The drum of a kitchen mixer is to turn at 10 rpm. Its gearmotor turns at 20 rpm and has a 16-tooth sprocket for ANSI 35 chain (9.525 mm pitch). Design the sprocket on the drum's shaft; 500 a year.

Measure along the shaft from the rear face of a 32 mm spacer sleeve, against which the sprocket sits. The chain's plane starts there. The shaft is 25 mm in diameter and ends at 21 mm. Its key is 8 mm wide, runs from 1.5 to 19.5 mm, and its top is 15.5 mm from the axis. Behind the sprocket a 6 mm steel plate is pulled on by a screw in the shaft's end. It must clamp the sprocket, not the shaft. The plate also needs an M4 thread in the sprocket, 18 mm from the axis and opposite the key, to fix its angle.

Two sensors of 8 mm diameter pass alongside, parallel to the shaft, 62 mm from its axis. Peak torque is 24 N m, in both directions. The space is dry.

Half the motor's speed means 32 teeth. The pitch diameter is 97.2 mm, and the chain's plates reach a radius of about 53 mm, which leaves 5 mm to the sensors.

At 24 N m the chain pulls 24 / 0.0486 = 494 N. C45 steel carries that on 4.3 mm wide teeth and resists wear; it is blackened, which is enough in a dry space. I turn the blank, mill the teeth and broach the keyway. The teeth are relieved on both sides, 1.2 mm over a depth of 4.8 mm, to lead the chain on.

The sprocket is 22 mm long overall, 1 mm more than the shaft offers, so the end plate bears on the sprocket. The teeth are at the sleeve's end. The keyway reaches 15.8 mm from the axis, 0.3 mm above the key.

A 48 mm boss leaves 4 mm of steel outside the M4 thread. The thread is 9 mm deep.

CAD program (FreeCAD, mm):

```python
"""Drum sprocket."""

import math
import FreeCAD as App
import Part
from FreeCAD import Vector

Z = Vector(0, 0, 1)
PITCH = {3: 0.5, 4: 0.7, 5: 0.8, 6: 1.0, 8: 1.25, 12: 1.75, 16: 2.0}
SHAFT_D = 25
KEY_W = 8
KEYWAY_TO = 15.8
CHAIN_PITCH = 9.525
TOOTH_W = 4.3
SEAT_R = 2.62
RELIEF_W, RELIEF_DEPTH = 1.2, 4.8  # the teeth's side relief, ASME B29.1
DRUM_TEETH = 32
SPROCKET_L = 22
DRUM_BOSS = 48
FLAG_SCREW = -18


def turned(rows):
    """Revolves an outline of (radius, z) about z."""
    points = [Vector(r, 0, z) for r, z in rows]
    return Part.Face(Part.makePolygon(points + points[:1])).revolve(Vector(0, 0, 0), Z, 360)


def block(x, y, z):
    """A box between the limits x, y and z."""
    return Part.makeBox(x[1] - x[0], y[1] - y[0], z[1] - z[0], Vector(x[0], y[0], z[0]))


def tapped(shape, rows):
    """Tapped holes: (points, direction, thread, depth, blind). Blind ones are drilled three pitches deeper."""
    for points, along, d, depth, blind in rows:
        for p in points:
            shape = shape.cut(Part.makeCylinder(d / 2, depth, p, along))
            if blind:
                shape = shape.cut(Part.makeCylinder((d - PITCH[d]) / 2, depth + 3 * PITCH[d], p, along))
    return shape


def polar(length, degrees, start=Vector(0, 0, 0)):
    return start + Vector(length * math.cos(math.radians(degrees)), length * math.sin(math.radians(degrees)), 0)


def pitch_radius(teeth):
    return CHAIN_PITCH / 2 / math.sin(math.pi / teeth)


def tip_radius(teeth):
    return round(CHAIN_PITCH * (0.6 + 1 / math.tan(math.pi / teeth)), 1) / 2


def tooth_gap(teeth):
    """A roller seat of 120 degrees between straight flanks, about the x axis."""
    apex = Vector(pitch_radius(teeth) - 2 * SEAT_R, 0, 0)
    t = SEAT_R / math.tan(math.radians(30))
    low, high = polar(t, -30, apex), polar(t, 30, apex)
    seat = Part.Arc(low, apex + Vector(SEAT_R, 0, 0), high).toShape()
    flanks = Part.makePolygon([high, polar(14, 30, apex), polar(14, -30, apex), low])
    return Part.Face(Part.Wire([seat] + flanks.Edges))


def sprocket_blank(teeth, boss, bore):
    tip = tip_radius(teeth)
    tooth = [(tip - RELIEF_DEPTH, 0), (tip, RELIEF_W), (tip, TOOTH_W - RELIEF_W), (tip - RELIEF_DEPTH, TOOTH_W)]
    return [(bore / 2, 0.5), (bore / 2 + 0.5, 0), *tooth, (boss / 2, TOOTH_W), (boss / 2, SPROCKET_L - 0.5),
            (boss / 2 - 0.5, SPROCKET_L), (bore / 2 + 0.5, SPROCKET_L), (bore / 2, SPROCKET_L - 0.5)]


def sprocket(teeth, boss, bore, key, key_to, taps):
    wheel = turned(sprocket_blank(teeth, boss, bore))
    gap = tooth_gap(teeth).extrude(Z * TOOTH_W)
    for i in range(teeth):
        wheel = wheel.cut(gap.rotated(Vector(0, 0, 0), Z, i * 360 / teeth))
    wheel = wheel.cut(block((0, key_to), (-key / 2, key / 2), (0, SPROCKET_L)))
    return tapped(wheel, taps)


DRUM_SPROCKET = (DRUM_TEETH, DRUM_BOSS, SHAFT_D, KEY_W, KEYWAY_TO,
                 [([Vector(FLAG_SCREW, 0, SPROCKET_L)], Vector(0, 0, -1), 4, 9, True)])

result = sprocket(*DRUM_SPROCKET)
Part.show(result)
```
